The turret carries a welding robot's arm on its base. Datum: first axis at floor level; x forward, y to the far side.

J1's reducer seats from below at z 150: pilot 150, flange 183, twelve M8 on 168. Its motor stands on top at z 194: pilot 110, four M8 on 145. J2's axis crosses at x 200, z 457; an equal reducer seats at y −33, facing near, and an equal motor at y 11, facing far. The base's rim, 308 across, is at z 164. The arm sweeps beyond y −47.

A cable hood sits at z 192 on M8 screws at x/y −60/−102, 100/−102, 60/−150 and −45/−150, over a 38 mm cable hole at 0/−114. A 20 mm stop pin hangs at x 128, loaded with 7.8 kN. Two M16 screws with buffers stop the arm; they seat at y −50, in its way, at x/z 115/355 and 200/325. M10 lifting eyes stand at x/y/z 0/125/192 and 120/−16/553. J1's cable chain hangs under the disc from a clamp on two M5 screws, at x/y 90/−71 and 97/−60. Peak torques: J1 1000 N m, J2 1500. Dusty; 300 yearly.

Two reducer seats at right angles, 200 mm apart fore and aft and some 300 in height, have to stay true under 1500 N m. One casting does that without a joint. Ductile iron is more than twice as stiff as aluminium, and its weight only turns about J1, never against gravity. At 300 a year it is sand cast with three cores, then milled and painted.

A disc of 350 covers the base's rim and runs 2 mm above it. From it a hollow cheek leans forward to the shoulder, 88 mm thick with 13 mm walls; a 50 mm hole in its far wall holds the core. The shoulder is a drum of 220 round the 183 mm reducer flange, and its near face at y −45 leaves the arm 2 mm. Cores pre-form both seats, with 3 mm left for machining. The stop pin's socket is 40 mm deep, above a slot 66 mm long in which an overloaded pin can bend.

The part in FreeCAD (millimetres):

```python
"""Turret."""

import math

import FreeCAD as App
import Part
from FreeCAD import Vector

UP = Vector(0, 0, 1)
DOWN = Vector(0, 0, -1)
FRONT = Vector(1, 0, 0)
FAR = Vector(0, 1, 0)
NEAR = Vector(0, -1, 0)
PITCH = {3: 0.5, 4: 0.7, 5: 0.8, 6: 1, 8: 1.25, 10: 1.5, 12: 1.75, 16: 2}
CLEAR = {3: 3.4, 4: 4.5, 5: 5.5, 6: 6.6, 8: 9, 10: 11, 16: 18}
DRILL_POINT = 140


def plane(at, way):
    """The placement at a point that looks along way, with x along X."""
    return App.Placement(Vector(at), App.Rotation(FRONT, way.cross(FRONT), way))


def side(y):
    """A placement for profiles in (x, z); it looks toward the near side."""
    return plane((0, y, 0), NEAR)


def outline(points, radius=0, at=App.Placement(), inset=0):
    """A polygon with rounded corners; inset draws a convex one in on all sides."""
    points = [at.multVec(Vector(*p)) for p in points]
    if not radius:
        return Part.makePolygon(points + points[:1])
    arcs = []
    for i, p in enumerate(points):
        a = (points[i - 1] - p).normalize()
        b = (points[(i + 1) % len(points)] - p).normalize()
        half = a.getAngle(b) / 2
        inward = (a + b).normalize()
        centre = p + inward * (radius / math.sin(half))
        reach = radius / math.tan(half)
        spots = (p + a * reach, centre - inward * radius, p + b * reach)
        arcs.append([centre + (s - centre) * (1 - inset / radius) for s in spots])
    edges = []
    for arc, after in zip(arcs, arcs[1:] + arcs[:1]):
        edges.append(Part.Arc(*arc).toShape())
        if arc[2].distanceToPoint(after[0]) > 1e-6:
            edges.append(Part.LineSegment(arc[2], after[0]).toShape())
    return Part.Wire(edges)


def turned(profile, at=App.Placement()):
    """The solid of a profile of (radius, z) about the placement's z axis."""
    points = [Vector(r, 0, z) for r, z in profile]
    face = Part.Face(Part.makePolygon(points + points[:1]))
    return face.revolve(Vector(0, 0, 0), UP, 360).transformed(at.toMatrix())


def on(way, level, spots=((0, 0),)):
    """Points on the face square to way: spots are (y, z), (x, z) or (x, y)."""
    axis = [abs(c) for c in way].index(1)
    return [Vector(*spot[:axis], level, *spot[axis:]) for spot in spots]


def ring(count, pcd, start=None, centre=(0, 0)):
    angles = [math.radians((180 / count if start is None else start) + 360 * k / count) for k in range(count)]
    return [(centre[0] + pcd / 2 * math.cos(a), centre[1] + pcd / 2 * math.sin(a)) for a in angles]


def corners(w, h, centre=(0, 0)):
    return [(centre[0] + i * w / 2, centre[1] + j * h / 2) for i, j in ((-1, -1), (1, -1), (1, 1), (-1, 1))]


def bore(at, way, d, depth, above=0, lead=0, island=0):
    """A round cut, depth into the face that looks along way; above clears the stock over that face.

    lead is the lead-in chamfer of an H7 seat, island the diameter left standing.
    """
    r = d / 2
    mouth = [(r, -lead), (r + lead, 0)] if lead else [(r, above)]
    return turned([(island / 2, -depth), (r, -depth), *mouth, (island / 2, above)], plane(at, way))


def pocket(at, way, w, h, r=0, depth=0, above=0):
    """An oblong cut w by h with corners r; without depth it is a faced flat."""
    floor = outline(corners(w, h), r, plane(Vector(at) - way * depth, way))
    return Part.Face(floor).extrude(way * (depth + above)).removeSplitter()


def holes(points, way, d, depth, pitch=0, drilled=0, sink=(), above=0, point=DRILL_POINT):
    """Drilled holes. With a pitch they are tapped to depth; sink is a counterbore (diameter, depth).

    drilled is the depth of the tapping drill.
    """
    r = d / 2
    drill, deep = (round(d - pitch, 1) / 2, drilled) if pitch else (r, depth)
    tip = drill / math.tan(math.radians(point / 2))
    thread = [(drill, -depth), (r, -depth)] if pitch else []
    mouth = [(r, -sink[1]), (sink[0] / 2, -sink[1]), (sink[0] / 2, above)] if sink else [(r, above)]
    profile = [(0, -deep - tip), (drill, -deep), *thread, *mouth, (0, above)]
    return Part.Compound([turned(profile, plane(at, way)) for at in points])


def tapped(points, way, m, depth, drilled=0, pitch=0, **more):
    pitch = pitch or PITCH[m]
    return holes(points, way, m, depth, pitch, drilled or depth + 3 * pitch, **more)


def mark(at, way, length, lying=False):
    """Half of a joint's zero mark: a groove for the mastering key, along the face's second axis or, lying, its first."""
    return pocket(at, way, *(MARK_W, length)[::-1 if lying else 1], MARK_W / 2, MARK_W, 1)


def sealed_bore(at, way, d, depth):
    """The rebate for an O-ring, which the mating flange squeezes, and under it the H7 bore for that flange's pilot."""
    return bore(at, way, d + 2 * REBATE_W, REBATE_DEPTH), bore(Vector(at) - way * REBATE_DEPTH, way, d, depth - REBATE_DEPTH, lead=LEAD / 2)


SHOULDER_X, SHOULDER_Z = 200, 457
STOCK, DRAFT, PRINT = 3, 1.2, 25  # castings: machining stock, draft, length of core prints
MARK_W = 4  # at each joint's zero two grooves line up and take a key; that fixes the motor's turn, and its encoder gives the rest
LEAD = 0.8
REBATE_W = 2
REBATE_DEPTH = 1.2


class RV60:
    """Cycloidal reducer: z = 0 is the seat of its flange, +z the output side."""
    od = 183
    pcd = 168
    m = 8
    pilot = 150
    back = 24
    stack = 44  # from the seat back to the motor's face


class J1_MOTOR:
    """AC servo motor with brake and absolute encoder: z = 0 is its face, +z the shaft, +x its plugs."""
    corner = 170
    pcd = 145
    m = 8
    pilot = 110


class TRUNK_CLAMP:
    """Twin cable clamp: it stands on z = 0, its cables run along y, and its M5 screws stand between them."""
    screws = (-6.5, 6.5)


CASE_SCREWS = 12
J2_MOTOR = J1_MOTOR
PLUG_M = 10
PLUG_PITCH = 1
SHEET = 2
BASE_H = 164
J1_MOTOR_Z = 194
J1_SEAT = J1_MOTOR_Z - RV60.stack
STOP_R = 128
LOOP_R = 114
HANGER_TURN = 325
HANGER_SPOTS = [ring(1, 2 * y, HANGER_TURN + 90, ring(1, 2 * LOOP_R, HANGER_TURN)[0])[0] for y in TRUNK_CLAMP.screws]
DISC_D, DISC_LOW, DISC_TOP, SEAT_RING = 350, BASE_H + 2, 197, 188
CHEEK = ((84, 180), (150, 180), (277, 388), (SHOULDER_X, SHOULDER_Z), (94, SHOULDER_Z))
CHEEK_NEAR, CHEEK_FAR, CHEEK_WALL = -42, 46, 13
CHEEK_ROOM = ((99, 240), (170, 240), (226, 332), (170, 336), (103, 378))
CORE_HOLE, CORE_HOLE_D = (145, 280), 50
SEAM_Y, SHOULDER_D, SHOULDER_FAR, SKIRT_D = -45, 220, 72, 192
SHOULDER_BLEND = 158  # the drum's far rim runs out into the cheek at this radius
J2_SEAT = -33
J2_MOTOR_Y = J2_SEAT + RV60.stack
ZERO_LUG = (40, 124)  # width, and reach from J2
J2_STOPS, STOP_BOSS, STOP_Y = ((115, 355), (200, 325)), 30, -50  # the arm meets their buffers less than 2 degrees past each end of its range
PIN_D = 20
PIN_ROOT = 190
PIN_TOP = 230
PIN_GROOVE = (18, 206, 218)
HOOD_Z = 192
HOOD_NEAR = -176
HOOD_FAR = -76
HOOD_FEET = ((-60, -102), (100, -102), (60, -150), (-45, -150))
HARNESS, HARNESS_D, PORT_R = (0, -114), 38, 74
EYE_M = 10
EYE_L = 17
DISC_EYE, DRUM_EYE, EYE_LUG = (0, 125, HOOD_Z), (120, -16, 553), (34, 50)  # two lifting eyes, and width and height of the second one's lug; a third eye is on the hood
J2_AXIS = (SHOULDER_X, SHOULDER_Z)
DISC_UNDER = bore((0, 0, DISC_LOW), DOWN, DISC_D + 6, 0, above=STOCK + 5, island=SEAT_RING + 2)
J1_SEAT_FACE = bore((0, 0, J1_SEAT), DOWN, SEAT_RING + 8, 0, above=STOCK + 6)
J1_BORE = bore((0, 0, J1_SEAT), DOWN, RV60.pilot, RV60.back + 1, lead=LEAD)
J1_PAD = pocket((-3, 0, J1_MOTOR_Z), UP, 160, 154, 52, above=STOCK + 1)  # the motor and the grease plug stand on it
J1_REBATE, J1_PILOT = sealed_bore((0, 0, J1_MOTOR_Z), UP, J1_MOTOR.pilot, RV60.stack - RV60.back)
HOOD_SEAT = pocket((0, (HOOD_NEAR + HOOD_FAR) / 2, HOOD_Z), UP, DISC_D, HOOD_FAR - HOOD_NEAR + 4, above=STOCK + 2)
HARNESS_WAY = bore((*HARNESS, DISC_LOW), DOWN, HARNESS_D, DISC_TOP - DISC_LOW, above=DISC_LOW - J1_SEAT)
DISC_COVER, DISC_COVER_AT = (56, 100), (-120, 0, DISC_TOP - SHEET)  # the oval cover behind J1's motor, over the chain
DISC_SPOTS = corners(33, 77, DISC_COVER_AT[:2])
DISC_SEAT = pocket(DISC_COVER_AT, UP, DISC_COVER[0] + 2, DISC_COVER[1] + 2, DISC_COVER[0] / 2 + 1, above=SHEET + 0.5)
DISC_WINDOW = pocket((*DISC_COVER_AT[:2], DISC_LOW), DOWN, DISC_COVER[0] - 20, DISC_COVER[1] - 20, DISC_COVER[0] / 2 - 10, DISC_TOP - DISC_LOW + 1)
DISC_TAPS = tapped(on(UP, DISC_COVER_AT[2], DISC_SPOTS), UP, 4, 9.5)
HANGER_TAPS = tapped(on(DOWN, DISC_LOW, HANGER_SPOTS), DOWN, 5, 12)
J1_CASE_TAPS = tapped(on(DOWN, J1_SEAT, ring(CASE_SCREWS, RV60.pcd)), DOWN, RV60.m, 17)
J1_MOTOR_TAPS = tapped(on(UP, J1_MOTOR_Z, ring(4, J1_MOTOR.pcd)), UP, J1_MOTOR.m, 12.5, 15)
J1_PORT = tapped([(-PORT_R, 0, J1_MOTOR_Z)], UP, PLUG_M, 11, 22, PLUG_PITCH, point=118)
HOOD_BOLT_HOLES = holes(on(DOWN, DISC_LOW, HOOD_FEET), DOWN, CLEAR[8], HOOD_Z - DISC_LOW + 5, sink=(15, 9))
PIN_ROOM = pocket((STOP_R, 0, DISC_LOW), DOWN, PIN_D + 2, 66, PIN_D / 2 + 1, PIN_ROOT - DISC_LOW)  # for the pin to bend in
PIN_SOCKET = holes([(STOP_R, 0, PIN_ROOT)], DOWN, PIN_D, PIN_TOP - PIN_ROOT)
J1_STOP_TAP = tapped([(STOP_R, CHEEK_FAR, sum(PIN_GROOVE[1:]) / 2)], FAR, 10, 41, 45, sink=(18, 18), above=1)  # its screw ends in the pin's groove
J2_STOP_SPOTS = on(NEAR, STOP_Y - 2, J2_STOPS)
J2_STOP_TAPS = tapped(J2_STOP_SPOTS, NEAR, 16, 28, 31, sink=(STOP_BOSS + 2, 2), above=1)
DISC_MARK, SHOULDER_MARK = mark((0, DISC_D / 2 - 12, DISC_LOW), DOWN, 32), mark((SHOULDER_X + SHOULDER_D / 2 - 5, SEAM_Y, SHOULDER_Z), NEAR, 20, True)
DISC_EYE_SEAT = pocket((DISC_EYE[0], DISC_D / 2, DISC_EYE[2] + 9), FAR, 50, 18, 9, DISC_D / 2 - DISC_EYE[1] + 16)
DRUM_EYE_SEAT = pocket((DRUM_EYE[0], SEAM_Y, DRUM_EYE[2] + 9), NEAR, 56, 18, 9, 54)
EYE_TAPS = [tapped([DISC_EYE], UP, EYE_M, HOOD_Z - DISC_LOW + 3, HOOD_Z - DISC_LOW + 6), tapped([DRUM_EYE], UP, EYE_M, EYE_L + 3, EYE_L + 6)]
SHOULDER_LIP = bore(*on(NEAR, SEAM_Y, [J2_AXIS]), NEAR, SHOULDER_D + 8, 0, above=STOCK + 1)
J2_RECESS = bore(*on(NEAR, SEAM_Y, [J2_AXIS]), NEAR, RV60.od + 3, J2_SEAT - SEAM_Y)
J2_BORE = bore(*on(NEAR, J2_SEAT, [J2_AXIS]), NEAR, RV60.pilot, RV60.back + 1, lead=LEAD)
J2_PAD = bore(*on(FAR, J2_MOTOR_Y, [J2_AXIS]), FAR, J2_MOTOR.corner + 6, 0, above=STOCK + 3)
J2_REBATE, J2_PILOT = sealed_bore(*on(FAR, J2_MOTOR_Y, [J2_AXIS]), FAR, J2_MOTOR.pilot, RV60.stack - RV60.back)
J2_CASE_TAPS = tapped(on(NEAR, J2_SEAT, ring(CASE_SCREWS, RV60.pcd, centre=J2_AXIS)), NEAR, RV60.m, 17)
J2_MOTOR_TAPS = tapped(on(FAR, J2_MOTOR_Y, ring(4, J2_MOTOR.pcd, centre=J2_AXIS)), FAR, J2_MOTOR.m, 12.5, 15)
J2_PORT = tapped([(SHOULDER_X, J2_MOTOR_Y, SHOULDER_Z + PORT_R)], FAR, PLUG_M, 11, 22, PLUG_PITCH)
TURRET_CUTS = [HOOD_SEAT, SHOULDER_LIP, J2_RECESS, J2_BORE, DRUM_EYE_SEAT, SHOULDER_MARK, J2_CASE_TAPS, J2_STOP_TAPS, J2_PAD, J2_REBATE, J2_PILOT, DISC_EYE_SEAT, J2_MOTOR_TAPS, J2_PORT, J1_STOP_TAP,
               J1_SEAT_FACE, DISC_UNDER, J1_BORE, HARNESS_WAY, DISC_WINDOW, PIN_ROOM, DISC_MARK, J1_PAD, J1_REBATE, J1_PILOT, DISC_SEAT, J1_CASE_TAPS, HOOD_BOLT_HOLES, PIN_SOCKET, HANGER_TAPS,
               J1_MOTOR_TAPS, J1_PORT, DISC_TAPS, *EYE_TAPS]


def drafted(points, radius, way, length, edge=0):
    """A rounded polygon in (x, z) drawn out from y = 0 along way with draft, and its far edges rounded."""
    end = way.y * length
    inset = length * math.tan(math.radians(DRAFT))
    solid = Part.makeLoft([outline(points, radius, side(0)), outline(points, radius, side(end), inset)], True, True)
    if edge:
        solid = solid.makeFillet(edge, [e for e in solid.Edges if abs(e.CenterOfMass.y - end) < 1e-3])
    return solid


def roof(start, end, reach):
    """A slab from start to end along Z, thinning with draft to both sides of the parting at y = 0."""
    fall = reach * math.tan(math.radians(DRAFT))
    points = [(0, start), (reach, start + fall), (reach, end - fall), (0, end), (-reach, end - fall), (-reach, start + fall), (0, start)]
    return Part.Face(Part.makePolygon([Vector(-500, y, z) for y, z in points])).extrude(FRONT * 1000)


def blend(part, other, radius):
    """Adds a solid to the part, and fillets the corners that it makes with it."""
    combined = part.fuse(other).removeSplitter()
    old = Part.Compound(part.Edges + other.Edges)
    corner = []
    for e in combined.Edges:
        middle = Part.Vertex(e.valueAt((e.FirstParameter + e.LastParameter) / 2))
        if old.distToShape(middle)[0] > 1e-3:
            corner.append(e)
    return combined.makeFillet(radius, corner)


def stop_boss(top, way, length):
    return turned([(0, -length), (STOP_BOSS / 2 + 0.5, -length), (STOP_BOSS / 2, 0), (0, 0)], plane(top, way))


def turret_outside():
    r, hub = SHOULDER_D / 2, plane((SHOULDER_X, 0, SHOULDER_Z), FAR)
    lug = corners(ZERO_LUG[0], 40, (SHOULDER_X, SHOULDER_Z + ZERO_LUG[1] - 20)), 6
    eye_lug = corners(*EYE_LUG, (DRUM_EYE[0], DRUM_EYE[2] + STOCK - EYE_LUG[1] / 2)), 4

    half = Part.makeCylinder(DISC_D / 2, SHOULDER_Z, Vector(0, 0, 0), UP, 180)
    half = half.common(roof(DISC_LOW - 2 * STOCK - 1, DISC_TOP, DISC_D / 2 + 1))
    rim = max((e for e in half.Edges if isinstance(e.Curve, Part.Ellipse)), key=lambda e: e.CenterOfMass.z)
    half = half.makeFillet(6, [rim])
    disc = half.fuse(half.mirror(Vector(0, 0, 0), FAR)).removeSplitter()

    seat = Part.makeCylinder(SEAT_RING / 2, SHOULDER_Z).common(roof(J1_SEAT - STOCK - 2, DISC_LOW + 10, DISC_D / 2))

    drum = turned([(0, SEAM_Y - STOCK), (r, SEAM_Y - STOCK), (r + 1, 0), (r - 0.5, SHOULDER_FAR), (0, SHOULDER_FAR)], hub)
    drum = drum.makeFillet(8, [e for e in drum.Edges if abs(e.CenterOfMass.y - SHOULDER_FAR) < 1e-3])

    haunch = turned([(0, CHEEK_FAR - 12), (SHOULDER_BLEND + 25, CHEEK_FAR - 12), (SHOULDER_BLEND, CHEEK_FAR), (r - 4, SHOULDER_FAR - 6), (0, SHOULDER_FAR - 6)], hub)
    haunch = haunch.common(drafted(CHEEK, 14, FAR, SHOULDER_FAR))

    turret = drafted(CHEEK, 14, NEAR, -CHEEK_NEAR, edge=10).fuse(drafted(CHEEK, 14, FAR, CHEEK_FAR, edge=10)).removeSplitter()
    turret = blend(turret, disc, 5)
    turret = blend(turret, drum, 4)
    turret = turret.fuse([seat, haunch]).removeSplitter()
    turret = turret.fuse([drafted(*boss, way, length, edge=2) for boss in (lug, eye_lug) for way, length in ((NEAR, -CHEEK_NEAR), (FAR, 4))]).removeSplitter()
    return turret.fuse([stop_boss(spot, NEAR, 14) for spot in J2_STOP_SPOTS]).removeSplitter()


def seat_core(unit, motor, skirt, lip, far):
    """The core of a reducer's seat, in the reducer's own coordinates: its recess, both pilots and the motor's skirt."""
    steps = [(skirt / 2, -far - PRINT), (skirt / 2, -unit.stack - STOCK), (motor.pilot / 2 - STOCK, -unit.stack - STOCK), (motor.pilot / 2 - STOCK, STOCK - unit.back - 1),
             (unit.pilot / 2 - STOCK, STOCK - unit.back - 1), (unit.pilot / 2 - STOCK, STOCK), (unit.od / 2 - STOCK, STOCK), (unit.od / 2 - STOCK, lip + STOCK + PRINT)]
    return turned([(0, steps[0][1]), *steps, (0, steps[-1][1])], plane((SHOULDER_X, J2_SEAT, SHOULDER_Z), NEAR))


def turret_cores():
    """The seats of J1 and J2, and the room in the cheek."""
    floor, wide, narrow = J1_SEAT + RV60.back - STOCK, RV60.pilot / 2 - STOCK, J1_MOTOR.pilot / 2 - STOCK
    first = turned([(0, J1_SEAT - PRINT - 5), (wide, J1_SEAT - PRINT - 5), (wide, floor), (narrow, floor), (narrow, DISC_TOP + PRINT), (0, DISC_TOP + PRINT)])
    second = seat_core(RV60, J2_MOTOR, SKIRT_D, J2_SEAT - SEAM_Y, SHOULDER_FAR - J2_SEAT)
    room = Part.Face(outline(CHEEK_ROOM, 8, side(CHEEK_FAR - CHEEK_WALL))).extrude(NEAR * (CHEEK_FAR - CHEEK_NEAR - 2 * CHEEK_WALL))
    room = room.makeFillet(5, [e for e in room.Edges if abs(e.Vertexes[0].Y - e.Vertexes[-1].Y) < 1e-3])
    hole = Part.makeCylinder(CORE_HOLE_D / 2, CHEEK_FAR + 2 * PRINT, *on(FAR, 0, [CORE_HOLE]), FAR)
    return [first, second, room.fuse(hole).removeSplitter()]


part = turret_outside()
for core in turret_cores():
    part = part.cut(core)
for cut in TURRET_CUTS:
    part = part.cut(cut)

result = part.removeSplitter()
Part.show(result)
```
